A gearmotor lies across a flat steel box and drives a wheel through a flexible coupling. This part fixes it to the floor. Datum: the output axis at the reducer's mounting face; "out" is toward the wheel.

- Reducer face: 60 mm pilot, 3 mm long; four M6 threads on 70 mm, at 45° to the vertical.
- Floor, 1.9 mm thick, 48.1 mm below the axis, with M5 studs 28 mm out: one 40 mm toward the end wall, three at 42, 113 and 208 mm toward the middle.
- Coupling in front of the face: 50 mm diameter from 4 mm out, 68 mm from 18 mm out.
- Lid 47 mm above the axis; end wall at 60 mm, with a rail under the lid whose edge is 46.3 mm from the axis; a cross member 222 mm toward the middle.
- Leads cross over this part between 70 and 210 mm toward the middle, as low as 17.5 mm below the axis. A rubber trim, 2.5 mm thick, covers the plate's edge there.
- Torque 86 N m both ways. The gearmotor weighs 4.7 kg; a pad carries its overhang.
- The unit is lowered in from above.
- 400 a year.

The thin floor must take 86 N m, so the foot spreads it over the longest stud line there is. Between the outer studs, 248 mm apart, the force is 86 / 0.248 = 347 N.

I use an angle of 4.76 mm S235, laser cut with one bend and zinc plated. The upright is 90 mm wide at the reducer and falls to an arm 28 mm high. At the arm's start 347 N × 142 mm gives 79 MPa on the upright leg alone. The foot is 40 mm deep and its holes drop over the studs, with the nuts reached from above.

The pilot sits in a 60.2 mm hole. Separate screw holes would leave only 1.6 mm of metal beside it, so they are slots open to the hole. A 24 mm wide opening continues down through the bend, so that folding can't pull the pilot seat out of round. The floor at the last stud is highly stressed and needs testing.

On its way down the upright passes the end wall's rail, and folded sheet can be off by 0.5 mm. With its edge at 46 mm, like the foot's, it would have only 0.3 mm to spare. So just above the bend the edge slopes in to 44 mm, which leaves 2.3 mm. The foot keeps its 46 mm, for the metal beside its end hole: it passes the rail before the studs catch it, while the unit can still move 6 mm toward the middle.

The model, in FreeCAD:

```python
"""Motor bracket. An angle whose long foot carries the reducer's reaction to the floor beside the cross member.
The origin is the brief's datum; z runs out along the axis, y is up and +x is toward the end wall."""

import math
import FreeCAD as App
import Part
from FreeCAD import Vector

TYRE_R = 165
BODY_H = 100
SHEET = 1.9
PLATE = 4.76
CLEAR = {3: 3.4, 3.5: 3.9, 4: 4.5, 5: 5.5, 6: 6.6, 8: 9}  # clearance holes, ISO 273 medium
AXLE_Z = TYRE_R
BELLY_Z = AXLE_Z - BODY_H / 2
FLOOR_Z = BELLY_Z + SHEET
REDUCER_PILOT_D = 60
REDUCER_PCD = 70
BRACKET_HALF, BRACKET_TOP, BRACKET_ARM, BRACKET_SLOPE, BRACKET_ARM_H, BRACKET_FOOT = 46, 42, 216, 20, 28, 40
PILOT_PLAY, BRACKET_THROAT = 0.2, (24, 16)
BRACKET_EDGE, BRACKET_EDGE_SLOPE = 44, (12, 22)  # the upright's edge beside the end wall's rail, and where it slopes in, above the floor
BRACKET_STUDS = (40, -42, -113, -208)
BRACKET_STUD_OUT = 28


def folded(x, top, foot, out, thickness, radius):
    """The section of a bent sheet, across the x axis."""
    bend_y, bend_z = foot + thickness + radius, thickness + radius

    def at(y, z):
        return Vector(x, y, z)

    def bend(r):
        d = r * math.sqrt(0.5)
        return Part.Arc(at(bend_y, bend_z - r), at(bend_y - d, bend_z - d), at(bend_y - r, bend_z)).toShape()

    edges = [
        Part.makeLine(at(top, 0), at(bend_y, 0)),
        bend(radius + thickness),
        Part.makeLine(at(foot, bend_z), at(foot, out)),
        Part.makeLine(at(foot, out), at(foot + thickness, out)),
        Part.makeLine(at(foot + thickness, out), at(foot + thickness, bend_z)),
        bend(radius),
        Part.makeLine(at(bend_y, thickness), at(top, thickness)),
        Part.makeLine(at(top, thickness), at(top, 0)),
    ]
    return Part.Face(Part.Wire(edges))


def bracket_outline():
    """The motor bracket's upright, seen along the axle."""
    foot = FLOOR_Z - AXLE_Z
    low, high = (foot + up for up in BRACKET_EDGE_SLOPE)
    return [(-BRACKET_ARM, foot), (BRACKET_HALF, foot), (BRACKET_HALF, low), (BRACKET_EDGE, high), (BRACKET_EDGE, BRACKET_TOP), (-BRACKET_HALF, BRACKET_TOP),
            (-BRACKET_HALF - BRACKET_SLOPE, foot + BRACKET_ARM_H), (-BRACKET_ARM, foot + BRACKET_ARM_H)]


def reducer_opening():
    """The seat of the reducer's pilot, with an open slot for each of its screws."""
    a, r = REDUCER_PCD / 2, CLEAR[6] / 2
    slot = Part.Face(Part.Wire([
        Part.makeLine(Vector(-a, -r, 0), Vector(a, -r, 0)),
        Part.Arc(Vector(a, -r, 0), Vector(a + r, 0, 0), Vector(a, r, 0)).toShape(),
        Part.makeLine(Vector(a, r, 0), Vector(-a, r, 0)),
        Part.Arc(Vector(-a, r, 0), Vector(-a - r, 0, 0), Vector(-a, -r, 0)).toShape(),
    ])).extrude(Vector(0, 0, BRACKET_FOOT))
    pilot = Part.makeCylinder((REDUCER_PILOT_D + PILOT_PLAY) / 2, BRACKET_FOOT)
    opening = pilot.fuse([slot, slot.rotated(Vector(0, 0, 0), Vector(0, 0, 1), 90)]).removeSplitter()
    return opening.rotated(Vector(0, 0, 0), Vector(0, 0, 1), 45)


foot = FLOOR_Z - AXLE_Z
bracket = folded(-BRACKET_ARM, BRACKET_TOP, foot, BRACKET_FOOT, PLATE, PLATE).extrude(Vector(2 * BRACKET_ARM, 0, 0))

points = [Vector(x, y, 0) for x, y in bracket_outline()]
upright = Part.Face(Part.makePolygon(points + points[:1])).extrude(Vector(0, 0, BRACKET_FOOT))
corners = [e for e in upright.Edges
           if abs(e.CenterOfMass.z - BRACKET_FOOT / 2) < 1e-6 and e.CenterOfMass.y > foot + 1]
upright = upright.makeFillet(6, corners)
bracket = bracket.common(upright).cut(reducer_opening())

# the opening runs on through the bend, so that bending can't pull it out of round
throat = Part.makeBox(BRACKET_THROAT[0], -foot, 2 * BRACKET_THROAT[1],
                      Vector(-BRACKET_THROAT[0] / 2, foot, -BRACKET_THROAT[1]))
throat = throat.makeFillet(3, [e for e in throat.Edges if abs(e.CenterOfMass.y - foot / 2) < 1e-6])
bracket = bracket.cut(throat)

for x in BRACKET_STUDS:
    bracket = bracket.cut(Part.makeCylinder(CLEAR[5] / 2, PLATE, Vector(x, foot, BRACKET_STUD_OUT), Vector(0, 1, 0)))

result = bracket.removeSplitter()
Part.show(result)
```
